- Takes the turn of a switch handle through the top of a box to a driving plate inside. Depths are in mm below the handle's seat.
- Handle: 3 thick, with a star hole of two 14.2 squares set 45° apart; held down by an M6 screw and washer.
- Bush: 12 bore, depth 11 to 19. A wave washer on top, 24 across, works at 0.7 height.
- Crank hub: 12 bore, turns freely, depth 19.4 to 32.5. It presses sideways with up to 535 N.
- Driving plate: 4 thick, depth 32.8 to 36.8; its hole is 12 across with flats 8.6 apart.
- Frame plate: 8 bore, depth 37 to 40; the shaft must be retained below it. Free space ends at 45.
- The shaft enters from above, the other pieces from below.
- Worst torque: 160 N at 125 mm, 20 N m.
- Greased, indoors; 2,000 a year.

Everything but the handle goes on from below, so the diameters step down: a 24 mm collar, 11.9 mm through bush and hub, and 7.8 mm in the frame plate. It is turned from bar, then milled for the square and flats.

The flats for the driving plate decide the material. They are 8.5 mm apart and about 8.3 mm wide, and 20 N m on 4 mm of height presses their edges with 20,000/(2/3 x 4 x 4.17²) = 430 MPa. Mild steel would yield, so I use quenched and tempered 42CrMo4, zinc plated.

The handle sits on a 14 mm square, which fits the star hole at every 45°. The square is 2.8 mm high, 0.2 mm less than the handle, so the screw clamps the handle and not the shaft's end. The M6 thread is 13 mm deep.

The collar's underside lies at depth 10.3, which sets the wave washer to 0.7 mm. A 0.75 mm groove just below the frame plate takes a retaining clip.

The model, in OpenSCAD:

```openscad
// Shaft. z = 0 is the handle's seat.

$fn = 96;

END_T = 2;
LEVER_T = 3;
CRANK_T = 4;
PIVOT_D = 8;
PLAY = 0.2;
DOOR_H = 438;
DOOR_Z = 20;
TOP = DOOR_Z + DOOR_H;
BOX_H = 432.5;
BOX_Z = DOOR_Z + 2.5;
LID = BOX_Z + BOX_H;
CEIL = LID - END_T;
HANDLE_Z = TOP + 11;
SHAFT_D = 12;
COLLAR_D = 24;
BUSH_FLANGE = 3;
WAVE_GAP = 0.7;
HANDLE_FLATS = 14;
DOG_FLATS = 8.5;
FRAME_Z = CEIL - 21;
DOG_Z = FRAME_Z + PLAY;
SHAFT_TAP = 13;
GROOVE_D = 6;
GROOVE_W = 0.75;
CHAMFER = 0.5;
eps = 0.01;

collar = LID + BUSH_FLANGE + WAVE_GAP - HANDLE_Z;
dog = DOG_Z - HANDLE_Z;
groove = FRAME_Z - LEVER_T - HANDLE_Z;
start = groove - 3;
end = LEVER_T - PLAY;

module turned() {
    pivot_r = (PIVOT_D - PLAY) / 2;
    shaft_r = (SHAFT_D - 0.1) / 2;
    rotate_extrude()
        polygon([
            [0, start],
            [pivot_r - CHAMFER, start],
            [pivot_r, start + CHAMFER],
            [pivot_r, groove - GROOVE_W],
            [GROOVE_D / 2, groove - GROOVE_W],
            [GROOVE_D / 2, groove],
            [pivot_r, groove],
            [pivot_r, dog],
            [shaft_r, dog],
            [shaft_r, collar],
            [COLLAR_D / 2, collar],
            [COLLAR_D / 2, end],
            [0, end]
        ]);
}

// Cutters that leave count flats, from z0 to z1.
module flats(across, count, z0, z1) {
    for (i = [0 : count - 1])
        rotate([0, 0, i * 360 / count])
            translate([across / 2, -COLLAR_D / 2, z0])
                cube([10, COLLAR_D, z1 - z0]);
}

// A round hole, down from the top face.
module hole(r, depth) {
    translate([0, 0, end - depth])
        cylinder(r = r, h = depth + eps);
}

difference() {
    turned();
    flats(HANDLE_FLATS, 4, 0, CRANK_T + PLAY);
    flats(DOG_FLATS, 2, dog - eps, dog + CRANK_T + PLAY);
    hole(3, SHAFT_TAP);
    hole(2.5, SHAFT_TAP + 3);
}
```
